Connect a tilt hub to its motor's magnet ring and brake. Zero is the outer face of the hub's bearing, and heights run outward.

The hub's shaft ends 0.5 below zero, under a shim. It has a 72 bore, six M5 on an 86 circle, and a 5 mm dowel on that circle, midway between two of them and standing 5.5 above zero. Your piece also clamps the bearing's inner ring, 100 bore, on a face no wider than 110.

The magnet ring has a 150 bore, is 33 long and starts at 17. The stator, 162 bore, is already in place when your piece goes in; the magnets follow. The stator's cup is in place too: its floor has a 118 bore up to 8.5, and six screw heads on a 137 circle reach 13.5. At 61 come the brake disc and a stub shaft with a 134 spigot, eleven M4 and a 4 mm dowel, all evenly spaced on a 142 circle. Seen from outside, that dowel stands 30° clockwise of the shaft's.

Cables run through the middle and need 60 clear. From 30 outward they widen into a free coil, 85 across with the payload level. An end stop can send 170 N m through all of it. Dry inside, -40 to +70 °C. Yearly need: 60.

It is a stepped sleeve, turned from 6061 tube so that pilot and magnet seat run true.

A 71.95 pilot centres it in the shaft, and a 110 face clamps the inner ring. The bore is 64, for the cables, and 134 from 19 outward, round their coil. The six M5 have 10 mm under their heads. At 170 N m each must grip 170/0.043/6 = 660 N, or 4.4 kN of clamp at a friction of 0.15. That is about all a stainless M5 gives, so the dowel backs them up.

Pilots already centre both ends. Each dowel therefore stands in a radial slot, 1 mm longer than the pin, and sets only the angle.

The magnets slide onto a 149.95 seat against a shoulder of 154, and are bonded there. The shoulder passes the stator with 4 mm all round, and clears the heads of the cup's screws by 0.5. The outer end is 8 thick for the M4 threads. Behind them a relief, 26 long, thins the wall to 3 and saves 0.15 kg.

The model, in CadQuery:

```python
"""Rotor carrier."""

import math
import cadquery as cq

PITCH = {3: 0.5, 4: 0.7, 5: 0.8, 6: 1, 8: 1.25}
TAP_DRILL = {3: 2.5, 4: 3.3, 5: 4.2, 6: 5, 8: 6.8}
CLEARANCE = {3: 3.4, 4: 4.5, 5: 5.5, 6: 6.6, 8: 9, 10: 11}  # ISO 273, medium
DRILL_POINT = 140
LEAD_IN = 0.5
TURNED_PLAY = 0.05
SLOT_FLOAT, SLOT_PLAY = 1, 0.05  # a dowel beside a close pilot stands in a radial slot, this much longer and wider
DOWEL_DEPTH = 6.5
BEARING_W = 13
INNER_LAND = 110
SHAFT_BORE, SHAFT_PCD, SHAFT_PILOT, SHAFT_DOWEL_ANGLE = 72, 86, 4.5, 30
ENCODER_BORE = 64
BRAKE_PLATE = 4
MAGNET_OVER = 2
PAIR_X = 227
PAIR_END = PAIR_X + 2 * BEARING_W
TILT_MOTOR = dict(outside=190, gap=162, bore=150, stack=29)
STATOR_X = 272
BRAKE_X = 310
CARRIER_L, CARRIER_BORE, CARRIER_PCD = BRAKE_X + BRAKE_PLATE - PAIR_END, 134, 142


def tap_cutter(size, depth):
    """A blind tapped hole, its mouth at the origin and its z pointing out of the metal."""
    r, pilot = size / 2, TAP_DRILL[size] / 2
    pilot_depth = depth + 2 * PITCH[size]
    point = pilot / math.tan(math.radians(DRILL_POINT / 2))
    return (
        cq.Workplane("XZ")
        .polyline([(0, 1), (r, 1), (r, -depth), (pilot, -depth), (pilot, -pilot_depth), (0, -pilot_depth - point)])
        .close()
        .revolve(360, (0, 0, 0), (0, 1, 0))
        .val()
    )


def radial_slot(z, radius, angle, dowel):
    """For a dowel that sets the angle and leaves the centre to a pilot."""
    return (
        cq.Workplane("XY", origin=(0, 0, z))
        .transformed(rotate=(0, 0, angle))
        .center(radius, 0)
        .slot2D(dowel + SLOT_FLOAT, dowel + SLOT_PLAY)
    )


ROTOR_SHOULDER = STATOR_X - MAGNET_OVER - PAIR_END
CLAMP_T = 10  # under the heads of the screws that clamp the inner rings

pilot_r = (SHAFT_BORE - TURNED_PLAY) / 2
land_r = INNER_LAND / 2
shoulder_r = (TILT_MOTOR["bore"] + 4) / 2
rotor_r = (TILT_MOTOR["bore"] - TURNED_PLAY) / 2
encoder_r = ENCODER_BORE / 2
head_r = (SHAFT_PCD + 13) / 2
bore_r = CARRIER_BORE / 2
relief_r = (TILT_MOTOR["bore"] - 6) / 2

# Every outer corner has a lead-in.
section = [
    (encoder_r + LEAD_IN, -SHAFT_PILOT),
    (pilot_r - LEAD_IN, -SHAFT_PILOT),
    (pilot_r, -SHAFT_PILOT + LEAD_IN),
    (pilot_r, 0),
    (land_r - LEAD_IN, 0),
    (land_r, LEAD_IN),
    (land_r, ROTOR_SHOULDER - 3),
    (shoulder_r - LEAD_IN, ROTOR_SHOULDER - 3),
    (shoulder_r, ROTOR_SHOULDER - 3 + LEAD_IN),
    (shoulder_r, ROTOR_SHOULDER - LEAD_IN),
    (shoulder_r - LEAD_IN, ROTOR_SHOULDER),
    (rotor_r, ROTOR_SHOULDER),
    (rotor_r, CARRIER_L - LEAD_IN),
    (rotor_r - LEAD_IN, CARRIER_L),
    (bore_r + LEAD_IN, CARRIER_L),
    (bore_r, CARRIER_L - LEAD_IN),
    # relief in the bore
    (bore_r, CARRIER_L - 14),
    (relief_r, CARRIER_L - 14),
    (relief_r, ROTOR_SHOULDER + 4),
    (bore_r, ROTOR_SHOULDER + 4),
    (bore_r, ROTOR_SHOULDER + 2),
    (head_r + LEAD_IN, ROTOR_SHOULDER + 2),
    (head_r, ROTOR_SHOULDER + 2 - LEAD_IN),
    (head_r, CLAMP_T),
    (encoder_r + LEAD_IN, CLAMP_T),
    (encoder_r, CLAMP_T - LEAD_IN),
    (encoder_r, -SHAFT_PILOT + LEAD_IN),
]

SHAFT_DOWEL_SLOT = radial_slot(0, SHAFT_PCD / 2, SHAFT_DOWEL_ANGLE, 5).extrude(DOWEL_DEPTH)
STUB_DOWEL_SLOT = radial_slot(CARRIER_L, CARRIER_PCD / 2, 0, 4).extrude(-DOWEL_DEPTH)

shaft_holes = (
    cq.Workplane("XY", origin=(0, 0, -1))
    .polarArray(SHAFT_PCD / 2, 0, 360, 6)
    .circle(CLEARANCE[5] / 2)
    .extrude(CLAMP_T + 2)
)

# twelve places on the disc's circle, the first of them taken by the dowel
disc_tap = tap_cutter(4, 9.5)
disc_holes = (
    cq.Workplane("XY", origin=(0, 0, CARRIER_L))
    .polarArray(CARRIER_PCD / 2, 30, 300, 11)
    .eachpoint(lambda loc: disc_tap.moved(loc), True)
)

carrier = (
    cq.Workplane("XZ")
    .polyline(section)
    .close()
    .revolve(360, (0, 0, 0), (0, 1, 0))
    .cut(SHAFT_DOWEL_SLOT)
    .cut(STUB_DOWEL_SLOT)
    .cut(shaft_holes)
    .cut(disc_holes)
)

result = carrier
```
